A small digital pressure switch on a robot's gripper must stand upright on a flat plate, where a fitter can read it. Design what holds it.

The datum is the midpoint between two M5 threads in the plate, 16 mm apart.

- The switch is 32 × 32 × 28 mm and weighs 45 g. Its back stands upright, parallel to the line of the threads and 16 mm from it, with its centre 28 mm above the plate.
- Two M3 threads in its back lie 11 mm above its centre, 20 mm apart.
- A 4 mm air hose and a cable leave the back through round bodies 7 mm across, one 8 mm below the centre and one on it. They must run toward the datum.
- The gripper accelerates at up to about 2 g.
- One per gripper, 300 a year.

The load is under 2 N, so access and stiffness in handling decide the shape. An angle from one strip is enough: a 24 mm foot and a 46 mm upright, 30 mm wide. It is laser cut from 2 mm stainless 304 and bent once. Tumbling finishes the edges, and no coating is needed.

The switch sits on the outer face of the upright. Two 3.4 mm holes at 39 mm height meet its threads. Below them, one 20 mm hole centred at 24 mm spans from 14 to 34 mm. Hose and cable bodies together take up 16.5 to 31.5 mm, so both pass through with room to spare.

The foot lies on the hose's side and has two 5.5 mm holes, 16 mm from the switch's back.

The part in build123d (millimetres):

```python
"""Switch bracket."""

import math
from collections import namedtuple
from build123d import *

CLEAR = {3: 3.4, 4: 4.5, 5: 5.5, 6: 6.6, 8: 9, 10: 11, 12: 13.5, 16: 17.5, 20: 22}


def pair(span):
    return -span / 2, span / 2


def corners(points, least=0.0):
    """Anticlockwise: each corner, the ways in and out, its turn, and its radius as far as the sides have room for it."""
    if sum(a[0] * b[1] - a[1] * b[0] for a, b in zip(points, points[1:] + points[:1])) < 0:
        points = points[::-1]
    spots, n = [Vector(p[0], p[1]) for p in points], len(points)
    sides = [spots[k] - spots[k - 1] for k in range(n)]
    turns = [math.atan2(a.cross(b).Z, a.dot(b)) for a, b in zip(sides, sides[1:] + sides[:1])]
    radii = [max(p[2] if len(p) > 2 else 0, least * (turn > 0)) for p, turn in zip(points, turns)]
    needs = [radius * abs(math.tan(turn / 2)) for radius, turn in zip(radii, turns)]
    room = [0.98 * sides[k].length / (needs[k] + needs[k - 1] or 1e-9) for k in range(n)]
    return [(spots[k], sides[k].normalized(), sides[(k + 1) % n].normalized(), turns[k], radii[k] * min(1, room[k], room[(k + 1) % n])) for k in range(n)]


def outline(points, inset=0.0, least=0.0):
    """A face through corners (x, y) or (x, y, radius), set in all round by inset."""
    bends = []
    for spot, way_in, way_out, turn, radius in corners(points, least):
        left_in, left_out = Vector(-way_in.Y, way_in.X), Vector(-way_out.Y, way_out.X)
        middle, radius = (left_in + left_out).normalized(), math.copysign(radius, turn)
        centre = spot + middle * ((radius or inset) / math.cos(turn / 2))
        bends.append([centre - way * (radius - inset) for way in (left_in, middle, left_out)] if radius else [centre])
    edges = []
    for bend, following in zip(bends, bends[1:] + bends[:1]):
        edges += [Edge.make_three_point_arc(*bend)] if len(bend) == 3 else []
        edges.append(Edge.make_line(bend[-1], following[0]))
    return Face(Wire(edges))


def oblong(x0, x1, y0, y1, radius=0):
    return [(x0, y0, radius), (x1, y0, radius), (x1, y1, radius), (x0, y1, radius)]


def turned(profile, at=Location()):
    """A profile (radius, z), revolved about Z."""
    with BuildPart() as solid:
        revolve(Plane.XZ * outline(profile), Axis.Z)
    return at * solid.part


def prism(points, z0, z1, at=Location()):
    with BuildPart() as solid:
        extrude(Pos(0, 0, z0) * outline(points), z1 - z0, dir=(0, 0, 1))
    return at * solid.part


LEAD_IN = 0.8


def pilot_drill(cut):
    """Diameter and depth of the hole that is drilled first."""
    if cut.kind == "tap":
        return round(cut.d - cut.pitch, 1), cut.depth + 2 * cut.pitch
    return (round(cut.d - (0.1 if cut.d < 13 else 0.5), 1), cut.depth + 1) if cut.kind == "ream" else (cut.d, cut.depth)


def cutter(cut):
    """The metal that a cut takes away, at one place."""
    if cut.kind == "flat":
        return prism(oblong(*pair(cut.d[0]), *pair(cut.d[1])), 0, cut.depth + 1)
    r, floor = cut.d / 2, -cut.depth - 0.5 * cut.through
    if cut.kind == "face":
        return turned([(0, 0), (r, 0), (r, cut.depth + 1), (0, cut.depth + 1)])
    mouth = [(r, -LEAD_IN), (r + LEAD_IN, 0), (0, 0)] if cut.kind == "seat" else [(r, 0.5), (0, 0.5)]
    if cut.through or cut.kind in ("seat", "pocket"):
        return turned([(0, floor), (r, floor), *mouth])
    d, depth = pilot_drill(cut)
    wall = [(d / 2, -depth), (d / 2, floor), (r, floor)] if cut.kind == "tap" else [(r, -depth)]
    return turned([(0, -depth - 0.3 * d), *wall, *mouth])


def machine(cuts):
    """Takes the cuts out of the part that is being built."""
    add([at * tool for cut in cuts.values() for tool in [cutter(cut)] for at in cut.places], mode=Mode.SUBTRACT)


Strip = namedtuple("Strip", "spine width thickness holes")  # spine: (x, z) along the underside; holes: (leg, along it, y, diameter)


def legs(strip):
    """The start and direction of each leg, and the angle of each bend."""
    starts = [Vector(p) for p in strip.spine]
    ways = [(b - a).normalized() for a, b in zip(starts, starts[1:])]
    return starts, ways, [math.atan2(a.cross(b).Z, a.dot(b)) for a, b in zip(ways, ways[1:])]


SWITCH_BRACKET = Strip([(-8, 0), (16, 0), (16, 46)], 30, 2, [(0, 8, y, CLEAR[5]) for y in pair(16)] + [(1, 39, y, CLEAR[3]) for y in pair(20)] + [(1, 24, 0, 20)])
strip = SWITCH_BRACKET
cuts = None

(starts, ways, turns), t = legs(strip), strip.thickness
underside, top = [], []
for start, way_in, way_out, turn in zip(starts, ways[:1] + ways, ways + ways[-1:], [0, *turns, 0]):
    over = start + Vector(-way_in.Y - way_out.Y, way_in.X + way_out.X).normalized() * (t / math.cos(turn / 2))
    underside.append((start.X, start.Y, (2 * t if turn > 0 else t) * bool(turn)))
    top.append((over.X, over.Y, (t if turn > 0 else 2 * t) * bool(turn)))
with BuildPart() as piece:
    extrude(Plane.XZ * outline(underside + top[::-1]), strip.width / 2, both=True)
    for leg, along, y, diameter in strip.holes:
        middle, way = starts[leg] + ways[leg] * along, ways[leg]
        with Locations(Plane((middle.X, y, middle.Y), z_dir=(-way.Y, 0, way.X))):
            Cylinder(diameter / 2, 3 * t, mode=Mode.SUBTRACT)
    if cuts:
        machine(cuts)

result = piece.part
```
